The left front corner of an indoor truck, left as seen by someone facing its nose, scrapes along posts and racks, and needs a replaceable guard. Sizes in mm: x out from the truck's centreline, y ahead of a datum line, z above the floor.

- Base plate: underside at z = 45, M5 threads at (327, 160), (327, 270) and (266, 377). Behind y = 141 its edge is cut away.
- Body side: x = 345 up to the corner at y = 305; from there the front slants inward at 53° to the cross direction.
- A castor swivels about (235, 230) and sweeps a radius of 68.
- A pivot pin's head at y = 110 reaches out to x = 307. The guard should shield it.
- The tyre begins at y = 35. The wheel hub reaches x = 386, and nothing may stand out further.
- Cover plates on the floor are up to 8 high.
- Load: the truck pushes with up to 500 N.
- It must not scratch what it rubs on.

Yearly need: 100.

Rubbing without scratching calls for a tough, slippery plastic. I mill the guard from HDPE sheet; a mould would not pay at 100 a year.

The main body lies under the base plate, from z = 20 to 45, so it passes 8 mm floor plates with 12 mm to spare. It runs from y = 68 round the corner to about y = 400. Its inner edge at x = 311 stays 4 mm off the pin's head and 8 mm off the castor's sweep. Its outer face at x = 361 stands 16 mm proud of the body's side, so it touches before that does.

Along the body side a wall rises to z = 66, with 0.5 mm of gap, and covers the lower edge of the flank. The wall's top edge and the bottom edges have a 6 mm radius. Ahead of the wall, the main body's upper edge at z = 45 is square and only deburred.

HDPE creeps under a screw head. The three holes are therefore 8 mm, for steel sleeves that take the clamping force, with 13 mm sinks 8 mm deep for the heads. They don't share every push evenly: 500 N sideways on the guard's rear end, 201 mm behind the sleeves' centre, puts about 590 N on the rearmost. On 8 × 17 mm that is 4.4 MPa, well under HDPE's yield of some 25 MPa.

The part in CadQuery (millimetres):

```python
"""Left guard, as seen by someone facing the truck's nose. Here ahead is -y, and this side's x is negative."""

import cadquery as cq

HALF_W = 345
BASE_Z = 45
SEAM = 0.5
GUARD_Z, GUARD_ROUND = (20, 66), 6
GUARD_OUTLINE = [(311, -68, 8), (361, -68, 7), (361, -335, 35), (264, -404, 8), (240, -375, 8), (311, -290, 30)]
GUARD_WALL_END = -305
GUARD_SCREWS, GUARD_SINK = [(327, -160), (327, -270), (266, -377)], 8
LIMITER = (8, 12, 1.5)  # body, head, head thickness


def outline(corners):
    """A polygon; a third number rounds that corner."""
    points = [c[:2] for c in corners]
    sketch = cq.Sketch().polygon(points + points[:1])
    for corner in corners:
        if len(corner) > 2:
            x, y, r = corner
            sketch = sketch.reset().vertices(cq.selectors.NearestToPointSelector((x, y, 0))).fillet(r)
    return sketch.reset()


def guard_wall():
    (_, back, r), (out, _, _) = GUARD_OUTLINE[1], GUARD_OUTLINE[2]
    return [(HALF_W + SEAM, back, r), (out, back, r), (out, GUARD_WALL_END, r), (HALF_W + SEAM, GUARD_WALL_END, r)]


def make_right_guard():
    bottom = cq.Workplane("XY", origin=(0, 0, GUARD_Z[0]))
    wall = (
        cq.Workplane("XY", origin=(0, 0, BASE_Z))
        .placeSketch(outline(guard_wall()))
        .extrude(GUARD_Z[1] - BASE_Z)
    )
    return (
        cq.Workplane("XY", origin=(0, 0, GUARD_Z[0]))
        .placeSketch(outline(GUARD_OUTLINE))
        .extrude(BASE_Z - GUARD_Z[0])
        .union(wall)
        .faces("<Z or >Z")
        .edges()
        .fillet(GUARD_ROUND)
        .copyWorkplane(bottom)
        .pushPoints(GUARD_SCREWS)
        .circle(LIMITER[0] / 2)
        .cutBlind(GUARD_Z[1] - GUARD_Z[0])
        .copyWorkplane(bottom)
        .pushPoints(GUARD_SCREWS)
        .circle((LIMITER[1] + 1) / 2)
        .cutBlind(GUARD_SINK)
    )


result = make_right_guard().mirror("YZ")
```
